A flat SATA lead crosses the steel deck of a server module and must lie still, yet come out by hand when the drive is changed. The clip is fitted before there is any lead.

- Lead: up to 11 mm wide and 1.8 mm thick, pushed in sideways.
- Deck: flat galvanised steel, with a free patch 40 x 12 mm; no holes may be made in it.
- Height available above the deck: 8.5 mm.
- Load: only the lead's own springiness.
- Warm, dry air inside a server.
- One in each module, 30,000 a year.

With no holes allowed, the clip stands on a self-adhesive base, 20 x 11 mm. Above it a springy arm reaches over the lead, and a nose at the arm's end keeps the lead in.

PA6 suits an arm that is bent again and again. The space under the arm is 12.2 mm wide and 2.2 mm high, so the lead lies loose in it. The gap under the rounded nose is only 0.92 mm. A 1.8 mm lead lifts the nose by 0.88 mm; with an arm 1.4 mm thick and 12.2 mm long, the strain is 1.5 x 1.4 x 0.88 / 12.2² = 1.2%. The underside of the nose flares at 32 degrees, so the lead itself lifts the arm.

The clip is injection moulded and drawn along its slot, so no side core is needed. The arm's root is rounded inside against cracking. The whole is 5.4 mm high.

The part in CadQuery (millimetres):

```python
"""Cable clip. An adhesive base and a springy arm, whose nose keeps a flat lead under it."""

from math import radians, tan
import cadquery as cq

DRAFT = 1
CLIP_BASE = (20, 11, 1.8)
CLIP_ARM = (17, 9, 5.4)
CLIP_ROOT, CLIP_SLOT, CLIP_NOSE = 2.2, 2.2, 2.6
CLIP_FLARE = 32  # under the nose, so that a lead lifts the arm
CLIP_GAP = 0.6  # under the nose's corner before it is rounded; rounding opens it to 0.92, wide enough for a blade of the mould
BACK = "XZ"  # sketches on it are extruded toward -Y


def outline(*corners):
    """A face through corners (x, y) or (x, y, radius)."""
    points = [c[:2] for c in corners]
    face = cq.Sketch().polygon(points + points[:1])
    for x, y, radius in (c for c in corners if len(c) == 3):
        face.reset().vertices(cq.selectors.NearestToPointSelector((x, y, 0))).fillet(radius)
    return face.reset()


(w, _, base), (arm, _, top) = CLIP_BASE, CLIP_ARM
a, under, tip = arm / 2, base + CLIP_SLOT, base + CLIP_GAP

foot = (
    cq.Workplane(BACK, origin=(0, 0, base / 2))
    .placeSketch(cq.Sketch().rect(w, base).vertices().fillet(0.3).reset())
    .extrude(CLIP_BASE[1] / 2, taper=DRAFT / 2)
)
spring = (
    cq.Workplane(BACK)
    .placeSketch(
        outline((-a, base / 2), (CLIP_ROOT - a, base / 2), (CLIP_ROOT - a, under, 0.6), (a - CLIP_NOSE, under, 0.4),
                (a - CLIP_NOSE, tip, 0.4), (a, tip + CLIP_NOSE * tan(radians(CLIP_FLARE)), 0.4), (a, top, 0.8), (-a, top, 0.8))
    )
    .extrude(CLIP_ARM[1] / 2, taper=DRAFT / 2)
)

# the draft runs both ways from the middle plane
clip = foot.union(spring).mirror("XZ", union=True)

result = clip
```
